- Job: the hollow motor shaft of a robot joint. It drives a strain wave gear at up to 3,030 rpm.
- Datum: its output end, 0; positions along the axis in mm.
- Bearings, 35 mm bore: 0 to 7 and 37 to 44. The rear one alone holds the shaft endways; the front one's outer ring floats on a spring.
- Wave generator, 37 mm bore, pressed on: 8.5 to 19. It thrusts with an estimated 265 N, either way.
- Motor rotor, 34.04 mm bore, bonded: 50.5 to 68.5.
- Brake stack, 30 mm bore: 75 to 81.5, under a 1.5 mm circlip. Its washers must turn with the shaft.
- Encoder disc, 29.04 mm bore: 85.5 to 89.5, held by a radial set screw.
- A slow cable tube, 22 mm across, passes through the middle.
- Torque: 2 Nm driving, 3.3 Nm braking.
- 6,000 a year.

Everything slides on from one end or the other, so the diameters fall away from a 39 mm collar. The wave generator comes up against it from the output end; the bearings stop at 37 mm shoulders, and rotor, brake and disc follow from the rear.

I turn it from C45 hollow bar and grind the seats. The 25 mm bore leaves 1.5 mm round the cable tube. Bearing seats are 35.01 mm and the wave generator's is 37.03 mm, for a light and a firm press fit. Thrust toward the output end pulls the shaft's shoulder away from the rear bearing, so that bearing's inner ring is pressed on wet with retaining compound.

Two keyways, 5 mm wide and open at the rear end, drive the brake washers. They leave 1 mm of wall over the bore. Taking 1 mm all round, 3.3 Nm gives 3,300 / (2π × 13² × 1) = 3 MPa, so the wall is enough. The keyways lie opposite each other, which leaves full wall between them for the encoder's set screw.

The part in build123d (millimetres):

```python
"""Large shaft. Z = 0 is the joint module's origin; the output end, from which the brief counts, lies at Z = -67.5."""

import math
from types import SimpleNamespace
from build123d import *

PRESS = 0.015
BEARING_FIT = 0.005
LEAD_IN, EDGE = 0.5, 0.3
O_RING = SimpleNamespace(cord=1, groove=0.75, corner=1.4)  # squeezed by 25 % in a groove and by 18 % in a chamfered corner
SPIGOT = 5
SLIDE_LAP = 3
SLIDE_INSET = 1.6
TUBE_WALL = 1
TUBE_FOOT = 1
BOARD_POST = 20
BOARD = 1.6
STAR = 1.5
WASHER = 1
WAVE_LIFT = 0.6
MOUTH_LIP = 0.2
KEYWAY_ANGLES = (90, 270)
PIN = SimpleNamespace(collar_height=3, stem=3, top=14, stroke=3, spare=0.5)
SPRING = SimpleNamespace(wire=0.25, outer=3.6, coils=8, free=15, fitted=7, pocket=4)  # 0.66 N with the pin up, 1.06 N with it down
HUB = SimpleNamespace(wall=1.8, lift=0.5, bearing=4, roof=5, height=6.5, angles=(90, 270))
GUARD = SimpleNamespace(wall=1.8, air=1, height=18.5, boss=6.5, ties=6)


class Module(SimpleNamespace):
    """A joint module. Its origin is where the joint axis crosses the side port's; +Z points to the lid and +X out of the port."""

    def __init__(j, **sizes):
        super().__init__(**sizes)
        j.rim_top = j.rim - j.out
        j.rim_r = j.r - 0.3
        j.end = j.rim_top + j.gap
        j.slide_r = j.r - SLIDE_INSET
        j.skirt_r, j.skirt_top = j.slide_r + 0.05, j.end + j.gap + SLIDE_LAP + 0.5
        j.gear_face = j.hub - j.out
        j.gear_top = j.gear_face + j.gear_length
        j.gear_room_r = j.gear_r + 0.25
        j.brim_r = j.gear_circle - j.screw
        j.cam_top = j.gear_face + j.spline_length - 0.5
        j.shoulder = j.gear_top + j.plate
        j.front_bearing = j.gear_face - 0.5 - j.bearing_width
        j.rear_bearing = j.shoulder - 1.5 - j.bearing_width
        j.stack_bottom = j.shoulder + 1 + j.winding
        j.stack_top = j.stack_bottom + j.stack
        j.lip_r = j.stator_r - 1.2
        j.room_r = j.r - j.wall
        j.star = j.deck + 3.5
        j.springs = j.star - WASHER - WAVE_LIFT - 2 * j.wave
        j.brake, j.circlip = j.springs - WASHER, j.star + STAR + WASHER
        j.washers = (j.brake, j.star - WASHER, j.star + STAR)
        j.disc, j.shaft_top = j.deck + 10, j.deck + 14
        j.disc_seat, j.disc_hub, j.key_floor = j.brake_r - 0.5, j.brake_r + 2.5, j.brake_r - j.key_depth
        j.board, j.board_r = j.deck + BOARD_POST, j.room_r - 0.6
        j.post_top = j.board + BOARD + j.lid_post
        j.board_top, j.tube_bearing = j.board + BOARD, j.board + BOARD + HUB.lift
        j.tube_bottom, j.tube_top = -j.out - SPIGOT - TUBE_FOOT, j.tube_bearing + HUB.bearing
        j.wire_r, j.foot_r, j.ring_seat = j.neck_r - TUBE_WALL, j.tube_r + 0.5, j.shaft_top + 1
        j.mouth_r, j.hub_circle = j.wire_r - MOUTH_LIP, j.ring_r + 3
        j.brim_register, j.spline_register = j.brim_r + 0.8, j.pitch_r + 1.8
        j.star_r, j.pin_collar, j.pin_bore = j.pin_circle - PIN.stem / 2 - 0.4, j.pin + 3, j.pin_guide + SPRING.fitted
        j.guard_r = j.star_r + GUARD.air + GUARD.wall / 2
        j.tie_angle = math.degrees(GUARD.ties / j.guard_r)
        j.lid_plane = Plane((0, 0, j.seam), x_dir=Vector(1, 0, 0).rotate(Axis.Y, -j.slope), z_dir=Vector(0, 0, 1).rotate(Axis.Y, -j.slope))
        j.port_face = Location(Plane((j.port, 0, 0), x_dir=(0, 0, 1), z_dir=(1, 0, 0)))
        j.gear_angles = [(k + 0.5) * 360 / j.gear_screws for k in range(j.gear_screws)]
        j.pin_place = Rot(0, 0, j.pin_angle) * Pos(j.pin_circle, 0, 0)
        j.disc_reader, j.ring_reader = Pos(j.disc_r - 3, 0, 0), Rot(0, 0, 180) * Pos(j.ring_r - 2, 0, 0)


LARGE = Module(
    name="Large", r=59, port_r=58, out=67, port=68.85, rim=3, gap=4.5, seam=42, slope=18, top=68.5, lid_edge=7, lid_tab=(24, 44), tab_turn=0,
    post_circle=50.5, post_angles=(45, 135, 225, 315), rated=108, peak=150,
    wall=3.5, hub=7, spigot_r=47, port_mouth=O_RING.corner, screw=4, seam_circle=52, seam_angles=(30, 60, 90, 120, 150, 210, 240, 270, 300, 330),
    seam_screw=12, seam_thread=9.7, washer=0.5, keyhole=8.6, twist=11, counterbore=7.6, flange_screw=25,
    gear_size=25, gear_r=55, gear_length=34, ring_length=21, brim=3.5, spline_r=42.5, spline_length=12, pitch_r=32,
    gear_circle=51, spline_circle=38.5, gear_screws=12, gear_screw=35, gear_thread=8, plate=4,
    bearing="6807", journal_r=17.5, bearing_r=23.5, bearing_width=7, preload=0.45, bore_r=12.5, brake_r=15,
    tube_r=11, neck_r=10, hub_bearing="6704", hub_r=13.5, hub_press=0.04, tie=18, guard_angle=34, pin=6, pin_guide=16,
    stator_r=42.5, rotor_r=25.5, stack=16, winding=5, deck=8, way=44, lid_post=30,
    pockets=((57, 123), (165, 213), (237, 303)), pocket_depth=16,
    pin_circle=48, pin_angle=153, washer_r=21, wave=0.7, key=5, key_depth=1.5, groove=(0.7, 1.6), clip=1.5, disc_r=27, ring_r=18,
    star_ring=21.5, star_root=22, star_blend=20, star_window=((25, 2.5), (30, 1.5)),
    bundle=4.8, plugs={"J1": (24, 24), "J2": (-26, -5), "J3": (33, 11), "J4": (-14, 22), "J5": (17, -39.4), "J6": (-19, 41), "J7": (-26, 9)})
ROUND = "round"


def radial(radius, z, angle=0):
    """A place on a round face, with its Z pointing outward."""
    return Rot(0, 0, angle) * Pos(radius, 0, z) * Rot(0, 90, 0)


def chamfered(corners):
    """The outline through corners (r, z); a third number is that corner's chamfer."""
    points = []
    for before, corner, after in zip(corners[-1:] + corners[:-1], corners, corners[1:] + corners[:1]):
        here = Vector(corner[:2])
        ends = [here + (Vector(other[:2]) - here).normalized() * corner[2] for other in (before, after)] if len(corner) > 2 else [here]
        points += [(p.X, p.Y) for p in ends]
    return points


def section(corners):
    """The half section of a round piece. A square corner marked ROUND has a radius in place of its chamfer."""
    with BuildSketch(Plane.XZ) as half:
        with BuildLine():
            Polyline(chamfered([corner[:2] if ROUND in corner else corner for corner in corners]), close=True)
        make_face()
        for r, z, radius, _ in (corner for corner in corners if ROUND in corner):
            fillet(half.vertices().sort_by_distance((r, z))[0], radius)
    return half.sketch


def shaft_profile(j):
    """From the output end: front journal, cam seat, collar, rear journal, rotor seat, brake seat with its circlip groove, encoder seat."""
    journal, cam, collar, rotor, disc = j.journal_r + BEARING_FIT, j.journal_r + 1 + PRESS, j.journal_r + 2, j.journal_r - 0.5, j.disc_seat
    groove_r, groove_top = j.brake_r - j.groove[0], j.circlip + j.clip
    return [(j.bore_r, j.front_bearing, EDGE), (journal, j.front_bearing, LEAD_IN), (journal, j.front_bearing + j.bearing_width), (cam, j.front_bearing + j.bearing_width, EDGE),
            (cam, j.cam_top), (collar, j.cam_top), (collar, j.cam_top + 2), (cam, j.cam_top + 3), (cam, j.rear_bearing), (journal, j.rear_bearing),
            (journal, j.stack_bottom - 1, 0.2), (rotor, j.stack_bottom - 1), (rotor, j.brake, EDGE), (j.brake_r, j.brake),
            (j.brake_r, groove_top - j.groove[1]), (groove_r, groove_top - j.groove[1]), (groove_r, groove_top), (j.brake_r, groove_top),  # DIN 471
            (j.brake_r, j.disc, 0.2), (disc, j.disc), (disc, j.shaft_top, EDGE), (j.bore_r, j.shaft_top, EDGE)]


j = LARGE

with BuildPart() as piece:
    revolve(section(shaft_profile(j)), Axis.Z)
    with BuildSketch(*(radial(j.key_floor, j.shaft_top, angle) for angle in KEYWAY_ANGLES)):
        SlotCenterToCenter(2 * (j.shaft_top - j.brake), j.key)
    extrude(amount=j.journal_r, mode=Mode.SUBTRACT)

result = piece.part
```
